People lead this robot by a grip on the back of its wrist. The part wanted closes the wrist housing over the last drive and carries that grip.

Heights are along the grip's axis from the wrist's pitch axis; y is across that axis, toward the forearm.

- Housing: a sloping, curved seam with a 1 mm rubber gasket to be squeezed to 0.8. Four M2.5 threads lie in 5.8 mm counterbores: x ±42, y 23, floor at height 2.4; x ±20, y -43, floor at -41.1.
- Drive inside: a 74 mm board at height 21, a cable finger to 38, coiled wires above.
- Grip: sits at height 81, 76 mm across, centred in a 63.4 mm recess 8 mm deep that widens toward its mouth. Three M3 screws evenly spaced on 22 mm radius, one of them on the side away from the forearm, put in from inside; wires through the middle. A moulding stub on its rim stands at 35.6 mm radius, on that same side.
- Pull: 150 N near height 115.
- IP54; 1,000 a year.

A hand pulling 150 N at height 115 makes 150 × 0.156 = 23 N m about the lower feet. Over the 66 mm between the pairs that is about 180 N a screw. A plastic tower would creep under this, so the cover is a pressure die casting in A380.

It is a round tower with 2.5 mm walls and 1° of draft, inside large enough for board and wires. A 4 mm rim follows the seam.

Four 5 mm feet stand on the counterbore floors. They carry the grip's load metal to metal and stop the gasket at 0.8 mm. In 5.8 mm counterbores they have room for the casting's scatter.

Toward the forearm, though, the seam climbs at about 70°, so there the cover's sideways place sets the squeeze, not the feet. The screws have 0.2 mm of play in their 2.9 mm holes, and the rubber pushes the cover away from the forearm until that play is used up. With holes centred on the feet, this opens the gap there by 0.2 × sin 70° = 0.19 mm, to 0.99 mm, and the 1 mm gasket no longer seals to IP54. So the four holes are drilled 0.2 mm off the feet's centres, away from the forearm: the rubber then pushes the cover into its right place, where the holes' edges meet the screws and the gap is 0.8 mm.

A tapered spigot, 63 mm at its top, centres the grip. Its 28 mm wire hole and three screw holes are cored with 3° of draft. A pocket 0.8 mm deep takes the grip's moulding stub. Left dry, the grip's seat lets water creep in to the wire hole and the drive. So for IP54 a bead of neutral-cure silicone goes round the foot of the spigot when the grip is screwed on. It stays elastic, so the grip can still be pulled off, and is laid anew with each change of grip.

CAD program (CadQuery, mm):

```python
"""Wrist cover.

Here y is the brief's height, and z is the brief's y less 150: the grip's axis lies at z = -150.
"""

import math
import cadquery as cq

WRIST_OFFSET = 150
WRIST_ROWS = ((-77, -99, -77, -201, 51), (-68, -99, -40, -201, 51), (-59, -99, 10, -201, 51), (-53, -96, 45, -195, 51),
              (-51, -91, 51, -155, 51), (-51, -87, 51, -118, 51), (-51, -83, 51, -83, 51))
COVER_GAP = 0.8
DRAFT = 1
SEAM_Z, SEAM_H, SEAM_SLOPE, SEAM_KNEE, SEAM_RADIUS = -215, -44, 15, -195, 135
SEAM_SCREWS, SEAM_M = ((42, -127), (20, -193)), 2.5
WRIST_RIM = 4
WRIST_FOOT_D = 5
WRIST_FOOT_H = 7
TOWER = ((44.8, -50), (43, 52), (41.3, 68), (38, 81))  # radius and height of the wrist cover's tower
TOWER_SPIGOT_R, TOWER_SPIGOT_H, TOWER_WALL, TOWER_ROUND, CORE_DRAFT = 31.5, 8, 2.5, 1.5, 3  # a bead of silicone round the spigot's foot seals the handle's seat
HANDLE_HOLE_R = 14
HANDLE_SCREW_R = 22
HANDLE_GATE_R, GATE_POCKET_D, GATE_POCKET_H = 35.6, 3, 0.8  # a pocket in the wrist cover's ledge takes the vestige of the handle's gate
CLEAR = {2.5: 2.9, 3: 3.4}
BUTTON_HEAD = {2.5: (4.7, 1.3, 1.5)}  # ISO 7380: head, height, key
ON_TOWER = cq.Plane(origin=(0, 0, -WRIST_OFFSET), xDir=(1, 0, 0), normal=(0, 1, 0))
UP, DOWN = cq.Vector(0, 1, 0), cq.Vector(0, -1, 0)


def sin(degrees):
    return math.sin(math.radians(degrees))


def cos(degrees):
    return math.cos(math.radians(degrees))


def tan(degrees):
    return math.tan(math.radians(degrees))


def polar(r, angle):
    return r * cos(angle), r * sin(angle)


def circle_of(pcd, count, start=0):
    return [polar(pcd / 2, start + 360 * k / count) for k in range(count)]


def faired(rows, u):
    """The row at u (0 to the last row's number) on the cubic spline that the guide rows control."""
    rows = [[2 * a - b for a, b in zip(rows[0], rows[1])], *rows, [2 * a - b for a, b in zip(rows[-1], rows[-2])]]
    k = max(0, min(int(u), len(rows) - 4))
    t = u - k
    weights = ((1 - t) ** 3, 3 * t ** 3 - 6 * t * t + 4, -3 * t ** 3 + 3 * t * t + 3 * t + 1, t ** 3)
    return [sum(w * row[i] for w, row in zip(weights, rows[k:])) / 6 for i in range(5)]


def skin_point(rows, u, angle):
    """A point of the oval section at u, angle 0 on the outside of the bend."""
    y0, z0, y1, z1, half = faired(rows, u)
    share = (1 + cos(angle)) / 2
    return cq.Vector(half * sin(angle), y0 + (y1 - y0) * share, z0 + (z1 - z0) * share)


def skin(rows):
    """A link's outer body, lofted round its bend through oval sections."""
    sections = [[skin_point(rows, k / 4, 200 + angle) for angle in range(0, 361, 10)] for k in range(4 * len(rows) - 3)]
    mantle = cq.Face.makeSplineApprox(sections, tol=0.02, minDeg=3, maxDeg=5)
    ends = [cq.Face.makeFromWires(cq.Wire.assembleEdges([edge])) for edge in mantle.Edges()
            if (edge.startPoint() - edge.endPoint()).Length < 0.001]
    return cq.Workplane(obj=cq.Solid.makeSolid(cq.Shell.makeShell([mantle, *ends])))


def seam_point(run, lift=0):
    """(y, z) of the seam, run mm along it from the knee, lifted toward the cover."""
    angle = SEAM_SLOPE + math.degrees(max(run, 0) / SEAM_RADIUS)
    along = SEAM_RADIUS * (sin(angle) - sin(SEAM_SLOPE)) + min(run, 0) * cos(angle) - lift * sin(angle)
    rise = SEAM_RADIUS * (cos(SEAM_SLOPE) - cos(angle)) + min(run, 0) * sin(angle) + lift * cos(angle)
    return SEAM_H + abs(SEAM_KNEE - SEAM_Z) * tan(SEAM_SLOPE) + rise, SEAM_KNEE + along


def seam_run(z):
    along = z - SEAM_KNEE
    if along < 0:
        return along / cos(SEAM_SLOPE)
    return SEAM_RADIUS * (math.asin(min(along / SEAM_RADIUS + sin(SEAM_SLOPE), 1)) - math.radians(SEAM_SLOPE))


def seam_height(z):
    return seam_point(seam_run(z))[0]


def seam_slope(z):
    return SEAM_SLOPE + math.degrees(max(seam_run(z), 0) / SEAM_RADIUS)


def seam_ends():
    """The runs between which the seam crosses its link."""
    crest = max(row[2] for row in WRIST_ROWS) + 8
    rise = crest - seam_height(SEAM_KNEE)
    return seam_run(SEAM_Z), SEAM_RADIUS * (math.acos(cos(SEAM_SLOPE) - rise / SEAM_RADIUS) - math.radians(SEAM_SLOPE))


def cover_side(lift=0, half=110, over=60):
    """All that lies on the cover's side of a seam."""
    first, last = seam_ends()
    a, knee, mid, b = (seam_point(run, lift) for run in (first, 0, last / 2, last))
    top = b[0] + over
    return (
        cq.Workplane("YZ", origin=(-half, 0, 0))
        .moveTo(*knee)
        .threePointArc(mid, b)
        .lineTo(top, b[1])
        .lineTo(top, a[1])
        .lineTo(*a)
        .close()
        .extrude(2 * half)
    )


def seam_screws():
    return [(side * x, z) for x, z in SEAM_SCREWS for side in (1, -1)]


def screw_lift(z):
    """How far the floor of a screw's well lies over the seam."""
    rise = seam_height(z + SEAM_M) - seam_height(z) + COVER_GAP
    return round(max(rise + 1.2, WRIST_RIM), 1)


def screw_places():
    return [cq.Vector(x, seam_height(z) + screw_lift(z), z) for x, z in seam_screws()]


def screw_wells():
    r, height = BUTTON_HEAD[SEAM_M][0] / 2 + 0.3, 10
    return [cq.Solid.makeCone(r, r + height * tan(DRAFT), height, place, UP) for place in screw_places()]


def tower(depth):
    """The wrist cover's tower with the spigot for the handle, or with depth the room inside."""
    foot, neck, mid, (top_r, top) = [(r - depth, z) for r, z in TOWER]
    spigot = TOWER_SPIGOT_R - depth
    return (
        cq.Workplane("XY", origin=(0, 0, -WRIST_OFFSET))
        .moveTo(*neck)
        .threePointArc(mid, (top_r + 0.35 * depth, top - depth))
        .lineTo(spigot + 2.5, top - depth)
        .lineTo(spigot, top + TOWER_SPIGOT_H - depth)
        .lineTo(0, top + TOWER_SPIGOT_H - depth)
        .lineTo(0, foot[1])
        .lineTo(*foot)
        .close()
        .revolve(360, (0, 0), (0, 1))
        .faces(">Y")
        .edges()
        .fillet(TOWER_ROUND)
    )


def gate_pocket():
    r = GATE_POCKET_D / 2
    mouth = ON_TOWER.toWorldCoords((0, HANDLE_GATE_R, TOWER[-1][1]))
    return cq.Solid.makeCone(r, r - GATE_POCKET_H * tan(CORE_DRAFT), GATE_POCKET_H, mouth, DOWN)


def rim_chamfer():
    """Blunts the inner edge of the wrist cover's rim, where the seam cuts the tower's wall steeply."""
    (r0, y0), (r1, y1), rim = *TOWER[:2], []
    for angle in range(5, 365, 10):
        y = 0
        for _ in range(3):
            x, z = polar(r0 + (r1 - r0) * (y - y0) / (y1 - y0) - TOWER_WALL + 1.2, angle)
            y = seam_height(z - WRIST_OFFSET) + COVER_GAP / cos(seam_slope(z - WRIST_OFFSET))
        rim.append((x, y, z))
    rings = [[(x / 4, y0 - 20, z / 4) for x, _, z in rim], rim, [(x / 4, y1, z / 4) for x, _, z in rim]]
    wires = [cq.Wire.assembleEdges([cq.Edge.makeSpline([cq.Vector(*p) for p in ring], periodic=True, parameters=list(range(37)))])
             for ring in rings]
    return cq.Workplane(obj=cq.Solid.makeLoft(wires, True)).translate((0, 0, -WRIST_OFFSET))


def tower_holes():
    """The cored holes for the wires and the handle's screws, which widen toward the inside."""
    top = TOWER[-1][1] + TOWER_SPIGOT_H
    return [cq.Solid.makeCone(r, r + TOWER_WALL * tan(CORE_DRAFT), TOWER_WALL, ON_TOWER.toWorldCoords((x, y, top)), DOWN)
            for r, spots in ((HANDLE_HOLE_R, [(0, 0)]), (CLEAR[3] / 2, HANDLE_SCREWS)) for x, y in spots]


def wrist_feet():
    """The screws clamp their ends to the housing: so they take the handle's loads and stop the gasket's squeeze."""
    r, blunt = WRIST_FOOT_D / 2, 0.3
    profile = [(0, -WRIST_FOOT_H), (r - blunt, -WRIST_FOOT_H), (r + blunt * sin(DRAFT), -WRIST_FOOT_H + blunt * cos(DRAFT)),
               (r + WRIST_FOOT_H * tan(DRAFT), 0), (0, 0)]
    return [cq.Workplane("XY", origin=place.toTuple()).polyline(profile).close().revolve(360, (0, 0), (0, 1))
            for place in screw_places()]


def wrist_screw_holes():
    """Off the feet's centres by the screws' play, away from the forearm: the gasket pushes the cover that way, and the screws stop it in its right place."""
    d = CLEAR[SEAM_M]
    play = (d - SEAM_M) / 2
    return [cq.Solid.makeCylinder(d / 2, WRIST_FOOT_H, place - cq.Vector(0, 0, play), DOWN) for place in screw_places()]


HANDLE_SCREWS = circle_of(2 * HANDLE_SCREW_R, 3, 90)

cover = (
    skin(WRIST_ROWS)
    .cut(cover_side(WRIST_RIM + COVER_GAP))
    .union(tower(0))
    .cut(gate_pocket())
)
for well in screw_wells():
    cover = cover.cut(well)
cover = (
    cover
    .intersect(cover_side(COVER_GAP))
    .cut(tower(TOWER_WALL).union(rim_chamfer()))
)
for foot in wrist_feet():
    cover = cover.union(foot)
for hole in tower_holes() + wrist_screw_holes():
    cover = cover.cut(hole)

result = cover
```
